Under a gearmotor on a street sweeper hangs a disc brush, and this part joins them. Measured down from the motor's face, a 6 mm mounting plate comes first, the shaft's 25 mm shoulder ends at 12 mm, and the 20 mm shaft ends at 38.5 mm with an M8 thread in it. A 6 × 6 × 20 key sits in the shaft, centred at 25 mm.

The brush's flat top lies at 39 mm. It has a 32 mm centre hole and four M6 inserts on a 56 mm circle, with cap screws entered from above. A washer 24 mm across goes on the shaft's end from below. Peak torque is 14 N m, in water and grit. 600 a year.

The hub carries the motor's torque to the brush and lets both come off the shaft with a single screw. It is turned from 6061-T6, which stands road water, then broached, drilled in a jig and anodised.

It is 27 mm high and fills the space from the shaft's shoulder to the brush's top. The shaft ends 0.5 mm short of the lower face, so the end washer clamps the hub against the shoulder. The washer passes through the brush's centre hole.

At 14 N m the key pushes with 1.4 kN. On about 14 × 2.5 mm of keyway that is 40 MPa, well within the alloy.

The flange is 76 mm across and 7 mm thick, with 6.6 mm holes on the 56 mm circle. The boss is 36 mm across, which leaves 5 mm beside the 10 mm screw heads. Above the heads there are only 20 mm to the motor's plate, too few for a standard hex key, so hub and brush are screwed together on the bench.

CAD program (CadQuery, mm):

```python
"""Brush hub. Z runs up from the ground: the motor's face is at z = 244, the brush's top at z = 205."""

import cadquery as cq

CLEAR = {3: 3.4, 4: 4.5, 5: 5.5, 6: 6.6, 8: 9, 10: 11, 12: 13.5}
KEYS = {14: (5, 5, 3, 2.3), 20: (6, 6, 3.5, 2.8), 25: (8, 7, 4, 3.3), 30: (8, 7, 4, 3.3)}  # DIN 6885: wide, high, depth in shaft and in hub
DISC_Z = (182, 205)
BOX_Z = (238, 244, 330)
BRUSH_PCD = 56

low = DISC_Z[1]
high = BOX_Z[1] - 12
wide, _, _, deep = KEYS[20]

TOP = cq.Workplane("XY", origin=(0, 0, low))

flange = TOP.circle(38).extrude(7).edges("%CIRCLE").chamfer(0.5)
boss = TOP.circle(18).extrude(high - low).faces(">Z").edges().chamfer(0.5)
bore = TOP.circle(10).extrude(high - low)
keyway = TOP.rect(20 / 2 + deep, wide, centered=(False, True)).extrude(BOX_Z[1] - low)
holes = TOP.polarArray(BRUSH_PCD / 2, 45, 360, 4).circle(CLEAR[6] / 2).extrude(7)

hub = (
    flange.union(boss)
    .cut(bore)
    .edges("%CIRCLE")
    .edges(cq.selectors.RadiusNthSelector(0))
    .chamfer(0.4)
    .cut(keyway)
    .cut(holes)
)

result = hub
```
